A finger switches a toy drone on from below through this small part. Distances run downward from the underside of the circuit board. The switch's case, 4.2 x 3.2 mm, ends at 1.8 mm; its oval key, 3 x 2.2 mm, ends at 2.5 mm and travels 0.25 mm. The button runs in a cover's sleeve with a 3.4 mm bore, which begins at 4.5 mm and opens at the cover's outer face at 7.1 mm. It goes in from the board's side before the cover is fitted, and must not fall out afterwards. Parts may stray by almost 0.5 mm in height without holding the switch down. Status lamps on the board should be visible at the button, and a hard push reaches 25 N. The yearly number is 100,000.

The lamps decide the material: clear polycarbonate carries their light and is tough enough for a hard push. The piece is injection moulded and parts at its collar.

A 3 mm stem runs in the sleeve with 0.2 mm a side and stands 1.2 mm out of the cover, with a rounded end for the finger. The 4.6 mm collar can't pass the 3.4 mm bore, so the button is captive without a clip.

The collar's top rests 0.5 mm below the key, which absorbs the height errors. It is flat and wider than the key, so a sideways shift doesn't matter. When the key bottoms, the collar is still 0.45 mm clear of the switch's case. A push of 25 N then passes through the key's face of about 5.6 mm², or 4.5 MPa, which polycarbonate carries easily.

CAD program (build123d, mm):

```python
"""Power button. Clear, so that the status lamps shine through it. Its flat top bears on the switch's key alone, and stops when the key bottoms.
Heights run upward from the floor on which the drone stands; the circuit board's underside lies at BOARD_Z."""

import math
from build123d import *

SHELL = 0.9  # PP: belly cover
DRAFT = 0.6
SEAM = 11
BOARD_Z = 17.2
SWITCH_H = 2.5
COVER_Z = SEAM - SHELL
BUTTON_D, BUTTON_COLLAR, BUTTON_OUT = 3, 4.6, 1.2
BUTTON_SLEEVE_TOP = 12.7
BUTTON_PLAY = 0.5  # more than frame, cover, button and switch can stray together


def lean(height, angle=DRAFT):
    """How far a drafted wall moves in over its height."""
    return height * math.tan(math.radians(angle))


def pin(d, wide_at, narrow_at, at=(0, 0), angle=DRAFT):
    """A drafted upright pin, d across at the height wide_at."""
    height = abs(narrow_at - wide_at)
    return Solid.make_cone(d / 2, d / 2 - lean(height, angle), height, Plane((*at, wide_at), z_dir=(0, 0, narrow_at - wide_at)))


with BuildPart() as button:
    add(pin(BUTTON_D, BUTTON_SLEEVE_TOP, COVER_Z - BUTTON_OUT))
    fillet(button.edges().sort_by(Axis.Z)[0], 0.6)
    add(pin(BUTTON_COLLAR, BUTTON_SLEEVE_TOP, BOARD_Z - SWITCH_H - BUTTON_PLAY))

result = button.part
```
